- Holds the front bearings in the nose of a 40,000 rpm spindle. z runs back from the nose face.
- Barrel, stainless 304: 40 mm outside, 34 mm bore, its end at z = 2.5, threaded M36 x 1 over the first 7 mm.
- Two 12 x 28 x 8 bearings and a 12 mm spacer fill z = 13.5 to 41.5. The rear bearing's outer ring may be touched only outside 22.8 mm.
- A cap threaded M30 x 1 over 6 mm clamps them from the front; its 26.4 mm neck has air holes at z = 10.
- An 18 mm shaft nut spins at z = 41.5 to 48.5.
- Motor jacket from z = 45.5: 30.4 mm outside, 26.8 mm bore, to be joined airtight.
- Cooling air, 120 l/min from a 2 bar line, comes forward outside the jacket. It must reach the cap's neck without entering a bearing.
- About 210 N sideways on the first bearing. 300 a year.

Two things share the 3 mm between bearing and barrel: support, and a way for the air. Four flats, 31.4 mm across, solve it. They open passages 1.3 mm high, leave 1.7 mm of wall over the bearings, and keep four lands of 45 degrees, half the circumference, on the barrel's bore.

At z = 11.5 four 3.5 mm holes lead the air inward, ahead of the bearings and round the cap's neck. Behind the bearings a 3 mm long spigot is bonded into the jacket, which shuts the air out there.

The seat is 303 stainless, which cuts freely and grows with the barrel. After turning and milling, its 33.98 mm pilot and 28 mm bore are ground in one holding, so the shaft runs true to the barrel.

The rear shoulder has a 23.5 mm opening: it bears on the outer ring alone and clears the nut by 2.7 mm. Four small holes in the nose flange take a pin spanner.

The part in build123d (millimetres):

```python
"""Front seat."""

import math
from collections import namedtuple
from build123d import *

class Round(float):
    """In a turned outline: this corner is rounded. A plain number there is a chamfer."""


class Dome(float):
    """In a turned outline: the point is reached along a sphere of this radius."""


Groove = namedtuple("Groove", "d start end")  # d: at its floor
Thread = namedtuple("Thread", "d pitch start end")
Holes = namedtuple("Holes", "radius count first")  # a bolt circle; first: the angle of its first hole
Bearing = namedtuple("Bearing", "bore outside width land")  # land: the inner ring's shoulder


def sin(angle):
    return math.sin(math.radians(angle))


def cos(angle):
    return math.cos(math.radians(angle))


def tan(angle):
    return math.tan(math.radians(angle))


def polar(radius, angle):
    return radius * cos(angle), radius * sin(angle)


def angles(circle):
    return [circle.first + 360 * k / circle.count for k in range(circle.count)]


def spots(circle):
    return [polar(circle.radius, a) for a in angles(circle)]


NOSE_Z = 48.5
BARREL_D = 40
SLIP = 0.02  # play of ground seats
BOND = 0.04  # play of seats that retaining compound holds
EDGE, LEAD_IN = 0.3, 0.5
NOSE_FLANGE = 2.5
BARREL_BORE = 34
BARREL_THREAD = Thread(36, 1, 0, 7)
FRONT_BEARING = Bearing(12, 28, 8, 17.2)
BEARING_Z, SPACER_L = 62, 12
PAIR_END = BEARING_Z + 2 * FRONT_BEARING.width + SPACER_L
JACKET_Z = 94
JACKET_NECK = 30.4
JACKET_BORE = 26.8
SEAT_SHOULDER, SEAT_STEP_L, CAP_L = JACKET_Z - NOSE_Z, 3, BEARING_Z - NOSE_Z
FRONT_SEAT_L = SEAT_SHOULDER + SEAT_STEP_L
SEAT_RELIEF = Groove(34.4, NOSE_FLANGE, NOSE_FLANGE + 2)
SEAT_THREAD = Thread(BARREL_THREAD.d, BARREL_THREAD.pitch, SEAT_RELIEF.end, NOSE_FLANGE + BARREL_THREAD.end)
SEAT_FLATS = Holes(15.7, 4, 0)
CAP_THREAD = Thread(30, 1, 0, 6)
CAP_RELIEF, CAP_CORE = Groove(CAP_THREAD.d + 0.4, CAP_THREAD.end, CAP_THREAD.end + 2), CAP_THREAD.d - CAP_THREAD.pitch
OUTER_LAND = 23.5  # shoulders that bear on the front outer rings
FRONT_SEAT_OUT = [(BARREL_D - SLIP, 0, Round(1)), (BARREL_D - SLIP, NOSE_FLANGE), (SEAT_THREAD.d, NOSE_FLANGE), (SEAT_THREAD.d, SEAT_THREAD.end, 0.6), (BARREL_BORE - SLIP, SEAT_THREAD.end),
                  (BARREL_BORE - SLIP, SEAT_SHOULDER - SEAT_STEP_L, LEAD_IN), (JACKET_NECK, SEAT_SHOULDER - SEAT_STEP_L), (JACKET_NECK, SEAT_SHOULDER),
                  (JACKET_BORE - BOND, SEAT_SHOULDER), (JACKET_BORE - BOND, FRONT_SEAT_L, EDGE)]
FRONT_SEAT_IN = [(CAP_THREAD.d, 0, 0.2), (CAP_THREAD.d, CAP_RELIEF.end), (CAP_CORE, CAP_RELIEF.end), (CAP_CORE, CAP_L - 0.2), (FRONT_BEARING.outside, CAP_L + EDGE),
                 (FRONT_BEARING.outside, PAIR_END - NOSE_Z), (OUTER_LAND, PAIR_END - NOSE_Z), (OUTER_LAND, FRONT_SEAT_L, EDGE)]
PURGE_D = 3.5
SEAT_PURGE_Z = 11.5
SEAT_PINS = Holes(17.4, 4, 0)
SEAT_PIN_DEPTH = 1.7
PIN_HOLE_D = 2


def chain(points, inside=False):
    """A turned outline (diameter, z) with its corners worked in, from face to face: (radius, z, the centre of the arc that ends here)."""
    corners = [Vector(p[0] / 2, p[1]) for p in points]
    face = Vector(9 if inside else -9, 0)
    around, nodes = [corners[0] + face, *corners, corners[-1] + face], []
    for before, at, after, point in zip(around, around[1:], around[2:], points):
        how = point[2] if len(point) > 2 else 0
        a, b = (before - at).normalized(), (after - at).normalized()
        if isinstance(how, Dome):
            rise = math.sqrt(how**2 - at.X**2)
            centre = min((at.Y - rise, at.Y + rise), key=lambda z: abs(math.hypot(before.X, before.Y - z) - how))
            nodes.append((at, Vector(0, centre)))
        elif isinstance(how, Round):
            half = a.get_angle(b) / 2
            nodes += [(at + a * how / tan(half), None), (at + b * how / tan(half), at + (a + b).normalized() * how / sin(half))]
        else:
            nodes += [(at + a * how, None), (at + b * how, None)] if how else [(at, None)]
    return [(p.X, p.Y, c and (c.X, c.Y)) for p, c in nodes]


def section(outside, inside=None):
    """The half section between two turned outlines, to revolve about z."""
    sides = chain(outside), chain(inside or [(0, outside[0][1]), (0, outside[-1][1])], inside=True)
    edges = []
    for nodes in sides:
        for (r0, z0, _), (r1, z1, centre) in zip(nodes, nodes[1:]):
            a, b = Vector(r0, 0, z0), Vector(r1, 0, z1)
            if centre:
                c = Vector(centre[0], 0, centre[1])
                edges.append(Edge.make_three_point_arc(a, c + (a + b - c * 2).normalized() * (a - c).length, b))
            elif (a - b).length > 1e-6:
                edges.append(Edge.make_line(a, b))
    for end in (0, -1):
        a, b = (Vector(nodes[end][0], 0, nodes[end][1]) for nodes in sides)
        if (a - b).length > 1e-6:
            edges.append(Edge.make_line(a, b))
    return Face(Wire.combine(edges)[0])


def channel(groove, to):
    """The section of a groove, from its floor out (or in) to the diameter given."""
    return section(*([(d, groove.start), (d, groove.end)] for d in (max(groove.d, to), min(groove.d, to))))


def drilled(d, depth, place, point=118):
    """A drilled hole that goes in from a place, against that place's z."""
    with BuildPart(mode=Mode.PRIVATE) as hole:
        revolve(section([(0, -depth - d / 2 / tan(point / 2)), (d, -depth), (d, 1)] if point < 180 else [(d, -depth), (d, 1)]), Axis.Z)
    return place * hole.part


def below(at, z):
    return Pos(*at, z) * Rot(180, 0, 0)


def radial(radius, angle, z):
    """A place whose z points away from the seat's axis."""
    return Rot(0, 0, angle) * Pos(radius, 0, z) * Rot(0, 90, 0)


with BuildPart() as seat:
    revolve(section(FRONT_SEAT_OUT, FRONT_SEAT_IN), Axis.Z)
    for groove, to in ((SEAT_RELIEF, BARREL_D), (CAP_RELIEF, FRONT_BEARING.outside)):
        revolve(channel(groove, to), Axis.Z, mode=Mode.SUBTRACT)
    with BuildSketch(Plane.XY.offset(SEAT_THREAD.end)):
        with PolarLocations(SEAT_FLATS.radius, SEAT_FLATS.count, SEAT_FLATS.first):
            Rectangle(SEAT_FLATS.radius, 2 * SEAT_FLATS.radius, align=(Align.MIN, Align.CENTER))
    extrude(amount=FRONT_SEAT_L, mode=Mode.SUBTRACT)
    add([drilled(PURGE_D, 3, radial(SEAT_FLATS.radius, a, SEAT_PURGE_Z)) for a in angles(SEAT_FLATS)], mode=Mode.SUBTRACT)
    add([drilled(PIN_HOLE_D, SEAT_PIN_DEPTH, below(at, 0), 180) for at in spots(SEAT_PINS)], mode=Mode.SUBTRACT)

result = seat.part
```
